This frame holds a 1 kW pump motor's stator, sheds about 480 W into air blown along it, and forms the terminal box's base. Datum: level shaft axis and the frame's rear face, x forward.

The core, 110.09 mm across with a 5.4 notch below, fills x 10 to 110. End covers have 4 mm spigots: 109.96 rear, 108.46 front at x 135. Four 5 mm tie rods run outside at ±48.5 across, ±38.7 up. A cowl of 69 radius covers x under 15.5; M3 screws at x 7, both sides. A prop's M4 screw sits at x 35, 67.5 down.

The 111 x 96 lid is centred at x 71.5, its rim 84 up on a foam gasket 2 mm thick as fitted; M5 screws at (49.5, ±42) and (−49.5, 0) from there. Inside: a 45 x 71 capacitor, terminal strip, earth screw and winding leads. M16 cable entries: x 42.5, 69 up. Splashed; 20,000 a year.

Cooling fins, a box and a precise bore in one piece call for a die casting in A380, machined where it mates. Eleven level fins on each side, 8.6 mm apart, taper outward so that slides can draw them. They end on a 67.5 radius, 1.5 inside the cowl, and the tie rods pass between them.

The bore is turned to 110.00 from the rear up to a shoulder at x 110, which stops the core. In front of it, 108.5 takes the other spigot. That leaves 3.5 mm of wall over the core, and 3.0 where the box's floor, 58 up, cuts into the tube. The 0.09 interference disappears at about 85 K of heating, because aluminium grows more than steel, so an M5 set screw from below enters the core's notch.

The box has walls 3.2 mm thick at the rim, two saddles under the capacitor and a 9.5 x 36 window for the leads. A second entry on each side is left as a knock-out.

The part in build123d (millimetres):

```python
"""Frame. Finned tube with the terminal box's base; x runs along the shaft, whose axis is at z = 0; the rear face lies at x = -177. With stock, the raw casting."""

import math
from build123d import *

FRAME_FRONT, FRAME_REAR, FRAME_R = -42, -177, 58.5
FINS, FIN_PITCH, FIN_R = 11, 8.6, 67.5
STATOR_R = 55
CORE_X = -167
CORE_L = 100
CORE_END, REGISTER_R, CORES_MEET = CORE_X + CORE_L, 54.25, -85  # the stator core is pressed up to a shoulder; the die's two cores for the bore meet at CORES_MEET
LOCK_X = -100
PROP_X = -142
COWL_R = 71
COWL_SCREW_X = -170
BOX_X = -105.5
BOX_L = 111
BOX_W = 96
BOX_FLOOR = 58
BOX_RIM = 82
BOX_SCREWS = [(49.5, -42), (49.5, 42), (-49.5, 0)]
ENTRY_XS, ENTRY_Z, PAD_Y = (-134.5, -104.5), 69, 51.5
CAPACITOR_D, CAPACITOR_L, CAPACITOR_AT = 45, 71, (-146, -21, 83)
STRIP_AT, STRIP_PITCH, EARTH_AT, WINDOW_AT = (-92, 26, 72), 8, (-70, 38, 68), (-60, 0)
CUT = Mode.SUBTRACT


def outline(*corners):
    """A polygon; a third number rounds that corner."""
    with BuildSketch() as sketch:
        Polygon(*[c[:2] for c in corners], align=None)
        for u, v, radius in (c for c in corners if len(c) == 3):
            fillet(sketch.vertices().sort_by_distance((u, v, 0))[0], radius)
    return sketch.sketch


def turned(*corners, at=Location(), mode=Mode.ADD):
    """Revolves a half section of (r, z) corners."""
    return add(at * Solid.revolve(Plane.XZ * outline(*corners).face(), 360, Axis.Z), mode=mode)


def prism(sketch, z0, z1, draft=0.0, at=Location(), mode=Mode.ADD):
    """Extrudes a sketch from z0 to z1, narrowing by the draft."""
    solid = Solid.extrude(sketch.face(), (0, 0, abs(z1 - z0)))
    if draft:
        solid = solid.draft(solid.faces().sort_by(Axis.Z)[1:-1], Plane.XY, draft)
    return add(at * Pos(0, 0, z0) * (solid if z1 > z0 else solid.mirror(Plane.XY)), mode=mode)


def peg(d, z0, z1, draft=0.0, at=Location(), mode=Mode.ADD):
    """A round boss or hole, d across at z0, narrowing by the draft toward z1."""
    tip = d / 2 - abs(z1 - z0) * math.tan(math.radians(draft))
    return turned((0, z0), (d / 2, z0), (tip, z1), (0, z1), at=at, mode=mode)


def rounded(length, width, radius=0.0, bow=0.0, inset=0.0):
    """A rectangle with round corners, whose sides may bow out."""
    with BuildSketch() as sketch:
        Rectangle(length + 4 * bow - 2 * inset, width + 4 * bow - 2 * inset)
        for k in range(4 if bow else 0):
            reach, chord = (width, length) if k % 2 else (length, width)
            r = chord ** 2 / (8 * bow) + bow / 2
            with Locations(Rot(0, 0, 90 * k + 180) * Pos(r - reach / 2 - bow, 0)):
                Circle(r - inset, mode=Mode.INTERSECT)
        if radius:
            fillet(sketch.vertices(), radius - inset)
    return sketch.sketch


def facing(point, way):
    return Plane(point, z_dir=way).location


ALONG_X, ACROSS = Plane.YZ.location, Plane.XZ.location  # z along +x, z along -y
LEAD_SLOPE = 0.3


def box_well():
    """The room in the terminal box's base, with its bosses and the window for the winding's leads."""
    with BuildPart() as well:
        prism(rounded(BOX_L, BOX_W, 6, inset=3.2), BOX_RIM, BOX_FLOOR, 2, at=Pos(BOX_X, 0))
        fillet(well.edges().group_by(Axis.Z)[0], 1)
        with Locations(*[(BOX_X + x, y) for x, y in BOX_SCREWS]):
            peg(11, BOX_FLOOR, BOX_RIM, 2, mode=CUT)
            peg(4.15, BOX_RIM, BOX_RIM - 19, 0.8)
        peg(10, BOX_FLOOR, EARTH_AT[2], 3, at=Pos(EARTH_AT[:2]), mode=CUT)
        prism(rounded(7, 22, 3), BOX_FLOOR, STRIP_AT[2], 2.5, at=Pos(STRIP_AT[:2]), mode=CUT)
        with BuildPart(mode=CUT):  # saddles for the largest can that is sold as this size
            for along in (0, CAPACITOR_L):
                prism(rounded(9, 26, 1.5), BOX_FLOOR, BOX_FLOOR + 9, 3, at=Pos(CAPACITOR_AT[0] + along, CAPACITOR_AT[1]))
            peg(CAPACITOR_D + 1, -0.6, CAPACITOR_L + 0.6, at=Pos(CAPACITOR_AT) * Pos(0, 0, 0.5) * ALONG_X, mode=CUT)
        prism(rounded(9.5, 36, 3), BOX_FLOOR + 0.5, 48, 3, at=Pos(WINDOW_AT))
    return well.part


def frame_bore(stock):
    waist = [(STATOR_R - 3.6 * stock, CORES_MEET)] if stock else [(STATOR_R, CORE_END), (REGISTER_R, CORE_END)]
    mouth = [(STATOR_R - 0.6 * stock, FRAME_REAR - 1)] if stock else [(STATOR_R + 2 * LEAD_SLOPE, FRAME_REAR - 1), (STATOR_R, FRAME_REAR + 1)]
    return [(0, FRAME_REAR - 1), *mouth, *waist, (REGISTER_R - 0.6 * stock, FRAME_FRONT + 1), (0, FRAME_FRONT + 1)]


FRAME_TAPS = [*[((BOX_X + x, y, BOX_RIM), (0, 0, -1), 5, 4.2, 10) for x, y in BOX_SCREWS], (EARTH_AT, (0, 0, -1), 4, 3.3, 8),
              *[((STRIP_AT[0], STRIP_AT[1] + s * STRIP_PITCH / 2, STRIP_AT[2]), (0, 0, -1), 2.5, 2.05, 7) for s in (1, -1)],
              ((PROP_X, 0, -FIN_R), (0, 0, 1), 4, 3.3, 8.5), ((LOCK_X, 0, -FIN_R), (0, 0, 1), 5, 4.2, 14.5),
              *[((COWL_SCREW_X, s * (COWL_R - 2), 0), (0, -s, 0), 3, 2.5, 8) for s in (1, -1)]]  # mouth, way, thread, tap drill, depth
stock = 0.0

with BuildPart() as side:
    for k in range(FINS):
        z = (k - FINS // 2) * FIN_PITCH
        tip = math.sqrt(FIN_R ** 2 - z * z)
        prism(outline((tip - 24, z - 1.5), (tip + 2, z - 0.8), (tip + 2, z + 0.8), (tip - 24, z + 1.5)), FRAME_REAR, FRAME_FRONT, at=ALONG_X)
    turned((0, FRAME_REAR + 1), (50, FRAME_REAR + 1), (FIN_R, FRAME_REAR + 2, 2), (FIN_R, -53, 6), (50, -50.2), (0, -50.2), at=ALONG_X, mode=Mode.INTERSECT)
    peg(8.5, 56, COWL_R - 2, 2, at=facing((COWL_SCREW_X, 0, 0), (0, 1, 0)))
    prism(outline((ENTRY_XS[0] - 14, 55), (ENTRY_XS[1] + 15, 55), (ENTRY_XS[1] + 15, BOX_RIM - 0.2, 8), (ENTRY_XS[0] - 14, BOX_RIM - 0.2, 8)),
          -BOX_W / 2, -PAD_Y, 3, at=ACROSS)
with BuildPart() as frame:
    peg(2 * FRAME_R, FRAME_REAR - stock, BOX_X + BOX_L / 2, at=ALONG_X)
    peg(2 * FRAME_R, BOX_X + BOX_L / 2, FRAME_FRONT + stock, 1.5, at=ALONG_X)
    with BuildPart():
        x, y = BOX_L / 2, BOX_W / 2
        prism(outline((-x, -y, 4), (x, -y, 4), (x, y, 4), (-x, y, 4), (-x - 0.48, 0)), 53, BOX_RIM, at=Pos(BOX_X, 0))
        prism(outline((-60, 55), (0, 53.5), (60, 55), (60, 90), (-60, 90)), FRAME_REAR, FRAME_FRONT, at=ALONG_X, mode=Mode.INTERSECT)
    add(side.part)
    add(side.part.mirror(Plane.XZ))
    prism(outline((0, -56), (2, -57), (1.3, -FIN_R), (-1.3, -FIN_R), (-2, -57)), PROP_X, -53, at=ALONG_X)  # keel
    with Locations((PROP_X, 0), (LOCK_X, 0)):
        peg(12, -56, -FIN_R)
        peg(3.2, -FIN_R, 9 - FIN_R, 1.5, mode=CUT)
    add(box_well(), mode=CUT)
    turned(*frame_bore(stock), at=ALONG_X, mode=CUT)
    for s in (1, -1):
        used, spare = [facing((x, s * PAD_Y, ENTRY_Z), (0, -s, 0)) for x in ENTRY_XS]
        peg(22.5, 0, 1.5, 5, at=used, mode=CUT)
        peg(16 - 4 * stock, 0, 8, 6 * stock, at=used, mode=CUT)  # M16 x 1.5 cable entry
        turned((0, 0), (11.2, 0), (11, 1.5), (8, 1.5), (7.6, 5), (0, 5), at=spare, mode=CUT)  # knock-out
        prism(outline((-4, -9), (4, -9), (1.3, 0, 12), (4, 9), (-4, 9), (-1.3, 0, 12)), s * PAD_Y, s * (PAD_Y - 2), at=Pos(sum(ENTRY_XS) / 2, 0, ENTRY_Z) * ACROSS, mode=CUT)
    if not stock:
        for point, way, d, core, depth in FRAME_TAPS:
            peg(d, 0, depth, at=facing(point, way), mode=CUT)
            peg(core, 0, depth + 1.5, at=facing(point, way), mode=CUT)

result = frame.part
```
